Vacuum pulls this piston 1 mm to shut a small gripper, and a spring returns it. Z is measured from its rim at rest, away from the vacuum port.

- Bore: 14 H6, honed and hard anodised; stop land at Z −1
- Fixed floor at Z 6.3, with an opening 8 × 4.2 mm
- Spring: 5.5 mm outside, 4.7 inside, from Z −1.4 to a seat at Z 5.3
- Yoke: flat end at Z 7, M2 thread 2.4 mm deep
- An M2 × 4 screw from the port side joins them; head 3.8 mm across, O-ring 2 × 0.5 beneath it
- Net pull only 6.9 N at 60 kPa, so friction must be very low; a leak up to 8 l/min is acceptable
- The piston gets no other guide than the bore
- Light oil, indoor air; 500 a year

With 6.9 N to spend, a rubber ring is too dear. Even 0.05 N per millimetre round a 14 mm bore is 2.2 N. I seal by fit instead: a skirt turned from 303 stainless and ground to 13.97 mm, for 0.03 mm of nominal play.

The skirt is 6 mm long, which leaves 0.3 mm to the floor. A relief to 13.8 mm parts it into two lands of 2 mm, ground in one holding so that they share an axis.

A cup 12.6 mm across and 5 mm deep takes the spring inside the piston's own length and saves mass. A recess 5.7 mm across and 0.3 deep centres the spring and seats the screw's head. Below it the O-ring's seat is 0.4 mm deep, so the 0.5 mm cord is squeezed by a fifth.

The rod, 3.8 mm across and 1 mm long, reaches into the floor's opening at rest and meets the yoke there.

The part in build123d (millimetres):

```python
"""Piston. Origin at the rim of the cup."""

from build123d import *

BORE_D = 14
PISTON_SCREW_HOLE = 2.1
PISTON_L, PISTON_PLAY, ROD_D, ROD_L = 6, 0.03, 3.8, 1
CUP_D, CUP_DEPTH, NEST_DEPTH = 12.6, 5, 0.3
RELIEF_D, SKIRT_LAND, SKIRT_EDGE = 13.8, 2, 0.2
ROD_SEAL_BORE = 3.25
ROD_SEAL_DEPTH = 0.4
SPRING_SEAT_D = 5.7
ROD_END = PISTON_L + ROD_L
UP = (Align.CENTER, Align.CENTER, Align.MIN)

nest = CUP_DEPTH + NEST_DEPTH
with BuildPart() as piston:
    Cylinder((BORE_D - PISTON_PLAY) / 2, PISTON_L, align=UP)
    chamfer(piston.edges().filter_by(GeomType.CIRCLE), SKIRT_EDGE)
    Cylinder(ROD_D / 2, ROD_END, align=UP)
    chamfer(piston.edges().group_by(Axis.Z)[-1], SKIRT_EDGE)
    with BuildSketch(Plane.XY.offset(SKIRT_LAND)):
        Circle(BORE_D / 2)
        Circle(RELIEF_D / 2, mode=Mode.SUBTRACT)
    extrude(amount=PISTON_L - 2 * SKIRT_LAND, mode=Mode.SUBTRACT)
    Cylinder(CUP_D / 2, CUP_DEPTH, align=UP, mode=Mode.SUBTRACT)
    Cylinder(SPRING_SEAT_D / 2, nest, align=UP, mode=Mode.SUBTRACT)
    Cylinder(ROD_SEAL_BORE / 2, nest + ROD_SEAL_DEPTH, align=UP, mode=Mode.SUBTRACT)
    Hole(PISTON_SCREW_HOLE / 2)

result = piston.part
```
